All lines of a robot enter through one removable panel at the back of its base, 600 a year, indoors. It covers a window 114 mm wide and 148 mm high, with M4 threads at x ±64 and y −82, 0 and 82 from the window's centre, seen from inside. Behind it the wiring fixes these places: an M40 power connector at (27, −45), an M32 signal connector at (−23, −50), an upright 15-pin D-sub at (−44, 2) with jack screws 33.3 mm apart, M12 air unions at (−14, −4) and (6, −4), M14 unions at (26, −4) and (46, −4), and an M4 earth screw at (−16, 14). A circuit board on a 44 x 32 mm hole pattern is centred at (−24, 50). A battery clip has screws at (10, 40) and (50, 40), and the battery rests on a post at (30, 11.9). No loose nuts may be needed to change the battery.

Everything here is a hole in a flat sheet, so I laser-cut it from 2 mm DC01 and zinc-plate it. At 140 x 178 mm the panel overlaps the window by 13 mm at the sides and 15 mm above and below, which leaves room for the six screws.

Holes for threaded bodies are 0.4 mm over size: 40.4, 32.4, 12.4 and 14.4 mm. The D-sub needs a cut-out 28.8 mm long, and its jack screws' 3.4 mm holes would leave a web of only 0.55 mm beside it. I let a slot run from hole to hole through the cut-out instead. Seven 4.2 mm holes take pressed-in standoffs: four for the board, two for the battery clip and one as the battery's post. Their threads stay in the panel when the battery is changed.

CAD program (CadQuery, mm):

```python
"""Connector panel. Its inner face lies on z = 0 and looks up."""

import cadquery as cq

CLEAR = {3: 3.4, 4: 4.5, 5: 5.5, 6: 6.6, 8: 9, 10: 11}
STANDOFF_HOLE = 4.2
SHEET = 2
PANEL_PLAY = 0.4  # on the hole for a threaded bush
REAR_PANEL = (140, 178, 6)
POWER_AT, SIGNAL_AT, REAR_DSUB_AT, EARTH_AT = (27, -45), (-23, -50), (-44, 2), (-16, 14)
REAR_UNIONS = {4: [(-14, -4), (6, -4)], 6: [(26, -4), (46, -4)]}
BATTERY_AT, BATTERY, BATTERY_EARS = (30, 40), (29, 52, 14.5), 40
BATTERY_BOARD_AT = (-24, 50)
BOARD_HOLES = (44, 32)
POWER_THREAD, SIGNAL_THREAD = 40, 32
UNION_THREAD = {4: 12, 6: 14}
DSUB_PITCH = 33.3
DSUB_CUTOUT = (28.8, 11.4, 2)


def corners_of(length, width, x=0, y=0):
    return [(x + i * length / 2, y + j * width / 2) for i, j in ((-1, -1), (1, -1), (1, 1), (-1, 1))]


def shifted(points, dx, dy=0):
    return [(x + dx, y + dy) for x, y in points]


def rounded(length, width, radius):
    """A sheet with rounded corners, its top on z = 0."""
    return cq.Workplane("XY").rect(length, width).extrude(-SHEET).edges("|Z").fillet(radius)


REAR_SCREWS = [(side * (REAR_PANEL[0] / 2 - 6), z) for side in (1, -1) for z in (-82, 0, 82)]
BATTERY_SCREWS = [(side * BATTERY_EARS / 2, 0) for side in (1, -1)]
BATTERY_STOP_AT = BATTERY_AT[0], BATTERY_AT[1] - (BATTERY[1] + STANDOFF_HOLE) / 2


def dsub_cutout(x, y):
    length, width, radius = DSUB_CUTOUT
    # the jack screws' holes run into it
    slot = cq.Workplane("XY").slot2D(DSUB_PITCH + CLEAR[3], CLEAR[3], 90).extrude(-SHEET)
    return rounded(width, length, radius).union(slot).translate((x, y, 0))


REAR_STANDOFFS, CLIP_STANDOFFS = corners_of(*BOARD_HOLES, *BATTERY_BOARD_AT), shifted(BATTERY_SCREWS, *BATTERY_AT)

panel = (
    rounded(*REAR_PANEL)
    .cut(dsub_cutout(*REAR_DSUB_AT))
    .pushPoints(REAR_SCREWS + [EARTH_AT])
    .hole(CLEAR[4])
)
for thread, point in ((POWER_THREAD, POWER_AT), (SIGNAL_THREAD, SIGNAL_AT)):
    panel = panel.pushPoints([point]).hole(thread + PANEL_PLAY)
panel = panel.pushPoints(REAR_STANDOFFS + CLIP_STANDOFFS + [BATTERY_STOP_AT]).hole(STANDOFF_HOLE)
for tube, points in REAR_UNIONS.items():
    panel = panel.pushPoints(points).hole(UNION_THREAD[tube] + PANEL_PLAY)

result = panel
```
